Live and neutral enter a plug-in power module through two identical contacts, so 100,000 a year. Each carries 22.5 A and is plugged in while live.

Datum: the inner end of the plastic plug housing, at the circuit board's surface. Distances run rearwards along the plug and up from the board.
- The shelf's socket takes an upright blade 6 mm high and 1.5 mm thick, centred 7 mm up, with its tip at 15 mm.
- The housing's base is 4 mm thick, with a tight slot for that section. The contact goes in from the inner end and must stop the housing from sliding forwards.
- The board is 1.6 mm thick, with two 3 mm plated holes at −6.75 and −1.25 mm.

The earth contact stands midway between live and neutral, 10 mm from each, centre to centre. Indoor air, up to 45 °C at the module's inlet.

Current and contact wear decide this one: copper for the current, silver plating for a contact that is plugged live. It is blanked flat from 1.5 mm strip, coined at the tip and tumbled, with no bends.

The blade's section is 6 × 1.5 = 9 mm², so 22.5 A is 2.5 A/mm². Two solder tails, each 2.3 mm wide, share the current at 3.3 A/mm² and keep the blade from turning on the board. They end 1.5 mm below it, enough for a solder fillet. Beside a tail 1.5 mm thick the hole leaves only 0.15 mm, so the two inner corners where the tails meet the body have a radius of 0.1 mm. They clear the hole's rim, and the body sits down on the board. Corners of 0.8 mm, like those at the tails' ends, would catch the rim and hold the blade about 0.3 mm up.

Between tails and blade the body is 7.8 mm long and rises from the board to the blade's top edge. Its rear end forms a shoulder under the blade, which bears on the housing's inner end and keeps it from sliding forwards.

The last 2.5 mm of the tip tapers from 6 to 3 mm high with rounded corners, so it finds the socket's opening. The last 1.5 mm is also coined on both sides, down to 0.7 mm thick at the end, so it parts the springs that grip the flat sides. An end of the full 1.5 mm would scrape them, as tumbling only dulls its square edges.

The model, in CadQuery:

```python
"""Mains blade, lying on its side: x runs rearwards from the datum, y up from the board."""

import math
import cadquery as cq

SIDES = (-1, 1)
BOARD_T = 1.6
LEAD_OUT = 1.5
SHROUD_H = 14
BLADE_T = 1.5
BLADE_H = 6
BLADE_L = 15
COIN_L = 1.5
COIN_T = 0.7  # at the tip's end
TAIL_XS = (-6.75, -1.25)
TAIL_W = 2.3


def blade_outline(length):
    """Two tails and a tapered tip; the corners at the tails' roots clear the holes' rims."""
    low, high, tip = (SHROUD_H - BLADE_H) / 2, (SHROUD_H + BLADE_H) / 2, -BOARD_T - LEAD_OUT
    a, b, c, d = (x + side * TAIL_W / 2 for x in TAIL_XS for side in SIDES)
    return [(a, tip, 0.8), (b, tip, 0.8), (b, 0, 0.1), (c, 0, 0.1), (c, tip, 0.8), (d, tip, 0.8), (d, low, 0.3),
            (length - 2.5, low, 2), (length, low + 1.5, 1), (length, high - 1.5, 1), (length - 2.5, high, 2), (a, high, 2)]


corners = blade_outline(BLADE_L)

sheet = cq.Workplane("XY").polyline([c[:2] for c in corners]).close().extrude(BLADE_T)
for r in sorted({c[2] for c in corners}):
    points = [c[:2] for c in corners if c[2] == r]
    sheet = (
        sheet.edges("|Z")
        .filter(lambda e: any(math.dist(p, (e.Center().x, e.Center().y)) < 0.001 for p in points))
        .fillet(r)
    )

# The tip is coined on both sides; each wedge runs on past the end, where it is twice as deep
for side in SIDES:
    face = (1 + side) * BLADE_T / 2
    wedge = [(BLADE_L - COIN_L, face), (BLADE_L + COIN_L, face - side * (BLADE_T - COIN_T)), (BLADE_L + COIN_L, face + side)]
    sheet = sheet.cut(cq.Workplane("XZ").polyline(wedge).close().extrude(SHROUD_H, both=True))

result = sheet
```
